- The rigid back of a 160 mm suction cup. It slides on a sprung holder, so that an overloaded cup can yield by 8.5 mm.
- Datum: the end face of the holder's can, with the cup at rest against it; the slab is in front.
- Can: 44 mm outside, with a 20.6 mm hole in its end.
- Through that hole the disc is screwed to a spring cap with an M6 screw. The cap has a 20.1 mm pilot bore and seats 14 mm behind the datum.
- Air port: G1/4, 45 mm off the axis, its mouth also 14 mm behind the datum.
- A rubber cup is bonded to the front and must not peel off. Its ribs, unloaded, meet the slab 6 mm in front of the datum.
- Load: 1.34 kN pull at -0.7 bar; 245 N sideways with the slab upright.
- Water and oil mist; ten to a lifter, 600 a year.

Ten of these hang on each lifter, so the disc is aluminium: 140 mm across and 14 mm thick, turned from a sawn slug.

A ring recess in the back, 44.6 mm across and 14 mm deep, slides over the can with 0.3 mm a side and takes the sideways load. It leaves a 20 mm stem, which passes through the can's end and is tapped M6. At full travel 5.5 mm of the recess still guides.

The recess would cut right through a flat disc. A 56 mm boss on the front, 4 mm high, closes it again, and ends 2 mm behind the tips of the rubber's ribs. The load bends that web between stem and rim: 1,340 x 12.3 / 2 / (π x 20) = 131 N mm per mm, or roughly 50 MPa.

The port is tapped through the full 14 mm. A groove in the rim, 3 mm wide and 2 mm deep, keys the rubber mechanically as well as by its bond. Only the back is powder-coated; face and rim are blasted and primed. The recess, the stem with its end and both threads are masked: 0.06 to 0.08 mm of powder a side would make the stem 20.12 to 20.16 mm, too thick for the cap's 20.1 mm bore.

The part in CadQuery (millimetres):

```python
"""Cup disc. The rubber keys into the groove in its rim; the ring recess in its back takes the holder's can and leaves the stem.

z = 0 is the disc's back, 14 mm behind the brief's datum; +z points to the slab.
"""

import cadquery as cq

M6 = (6, 1, 5)
G14 = (13.16, 1.337, 11.8)
DISC_D = 140
DISC_T = 14
DISC_BOSS = (56, 18)
DISC_KEY = (6, 3, 2)
PORT_R = 45
CAN_D = 44
CUP_STEM = 20
GUIDE_PLAY = 0.3

POINT = 0.3  # height of a 118 degree drill's point, in diameters


def profile(points):
    """A half section (r, z) to revolve about z."""
    return cq.Workplane("XZ").polyline(points).close()


def tapped(thread, length, depth):
    tap_r, drill_r = thread[0] / 2, thread[2] / 2
    points = [(0, 0), (tap_r, 0), (tap_r, length), (drill_r, length), (drill_r, depth), (0, depth + POINT * thread[2])]
    return profile(points).revolve(360, (0, 0), (0, 1))


KEY_LOW, KEY_HIGH, KEY_R = DISC_KEY[0], DISC_KEY[0] + DISC_KEY[1], DISC_D / 2 - DISC_KEY[2]
DISC_FACE = [(DISC_D / 2, KEY_LOW), (KEY_R, KEY_LOW), (KEY_R, KEY_HIGH), (DISC_D / 2, KEY_HIGH), (DISC_D / 2, DISC_T - 1), (DISC_D / 2 - 1, DISC_T),
             (DISC_BOSS[0] / 2, DISC_T)]  # where the rubber is bonded
DISC_PROFILE = [(0, 0), (DISC_D / 2 - 1, 0), (DISC_D / 2, 1), *DISC_FACE, (DISC_BOSS[0] / 2, DISC_BOSS[1]), (0, DISC_BOSS[1])]
DISC_RECESS = CAN_D + 2 * GUIDE_PLAY

recess = cq.Workplane("XY").circle(DISC_RECESS / 2).circle(CUP_STEM / 2).extrude(DISC_T)
port = cq.Workplane("XY").center(PORT_R, 0).circle(G14[0] / 2).extrude(DISC_T + 2 * G14[1])

result = (
    profile(DISC_PROFILE)
    .revolve(360, (0, 0), (0, 1))
    .cut(recess)
    .cut(tapped(M6, 12.5, 14))
    .cut(port)
)
```
